Two lenses in a microscope's illuminator stand on its floor in identical holders. Please design the holder; with 12 microscopes a year that makes 24.

Datum: the floor, midway between two locating pins; x along the light toward the lamp, y across, z up.

- Lens: 25 mm in diameter, 4 mm thick at the edge, flat on one side. Its axis is at z 25. The flat side faces away from the lamp and lies at x -2. The lens goes in from the lamp's side and must come out for cleaning.
- Beam: 22 mm must pass.
- Floor: 3 mm pins at y ±11, standing 4 mm high; M3 screws from below at y ±19, reaching 6 mm in.
- Room: up to z 45, y -45 to 36, and a wall at x 8.

Stray reflections spoil the picture. Nothing but the lens's own few grams loads the holder.

The holder has to put a lens on the axis by two pins, with no adjustment. I mill it from 6061-T6, so that foot, pin holes and lens seat relate to each other, and bore the lens cell on the lathe. It is anodised black against stray light.

The block is 12 mm thick, centred on the pins, and stays 2 mm off the wall. At 43 mm high it clears the roof by 2 mm. Its 48 mm width gives the M3 threads at y ±19 solid metal beside the lens.

The cell is 25.1 mm in diameter and 8 mm deep, which puts the flat side at x -2. Behind it a 22 mm hole passes the beam and leaves a shoulder 1.5 mm wide for the lens to rest on. The lens fills 4 mm of the depth. The rest holds a 3 mm threaded ring, M26 x 0.5, which lies 1 mm below the face and unscrews for cleaning.

The model, in CadQuery:

```python
"""Optic carrier. Here the floor is at z 972 and the pins are at x -6; x 0 is the face toward the lamp."""

import math
import cadquery as cq


def about(half, middle=0):
    return (middle - half, middle + half)


PITCH = {3: 0.5}
TAP_DRILL, POINT = {3: 2.5}, math.tan(math.radians(31)) / 2  # a drill's point, in diameters
LIGHT_Z = 997
BODY_LOW = 972
FLOOR_T = 4
ROOM_TOP = 1017
LENS_D = 25
CELL_DEPTH = 8
CELL_THREAD = 4.2
CELL_RELIEF = 0.9
CARRIER_T = 12
CARRIER_SCREWS = about(19)
CARRIER_PINS = about(11)
BENCH_PIN_L = 8
PIN_FREE = 3.02
PIN_DEPTH = BENCH_PIN_L - FLOOR_T + 1
BEAM_D = 22


def blind_hole(d, depth, drill, drill_depth):
    """A blind hole, upward from the origin, that ends in the drill's point."""
    return (
        cq.Workplane("XZ")
        .polyline([
            (0, 0),
            (d / 2, 0),
            (d / 2, depth),
            (drill / 2, depth),
            (drill / 2, drill_depth),
            (0, drill_depth + POINT * drill),
        ])
        .close()
        .revolve(360, (0, 0), (0, 1))
    )


def tap(size, depth, past=3):
    """Blind tapped hole, drilled `past` pitches deeper than its thread."""
    return blind_hole(size, depth, TAP_DRILL[size], depth + past * PITCH[size])


def dowel_hole(d, depth):
    """Blind reamed hole."""
    return blind_hole(d, depth, round(d - 0.2, 1), depth + 1)


def bore(d, depth, start=0):
    """A bore along the light's axis, from `start` below the lens side."""
    return cq.Workplane("YZ", origin=(-start, 0, LIGHT_Z)).circle(d / 2).extrude(-depth)


def carrier_plate():
    plate = cq.Workplane("XY", origin=(-CARRIER_T / 2, 0, BODY_LOW)).box(
        CARRIER_T, 48, ROOM_TOP - 2 - BODY_LOW, centered=(True, True, False)
    )
    for y in CARRIER_SCREWS:
        plate = plate.cut(tap(3, 8).translate((-CARRIER_T / 2, y, BODY_LOW)))
    # For the pins that stand in the illuminator's floor.
    for y in CARRIER_PINS:
        plate = plate.cut(dowel_hole(PIN_FREE, PIN_DEPTH).translate((-CARRIER_T / 2, y, BODY_LOW)))
    return plate


def make_optic_carrier():
    # A seat for a lens, threaded for its retaining ring.
    return (
        carrier_plate()
        .cut(bore(BEAM_D, CARRIER_T))
        .cut(bore(LENS_D + 0.1, CELL_DEPTH))
        .cut(bore(LENS_D + 1, CELL_THREAD))
        .cut(bore(LENS_D + 1.2, CELL_RELIEF, CELL_THREAD))
    )


result = make_optic_carrier()
```
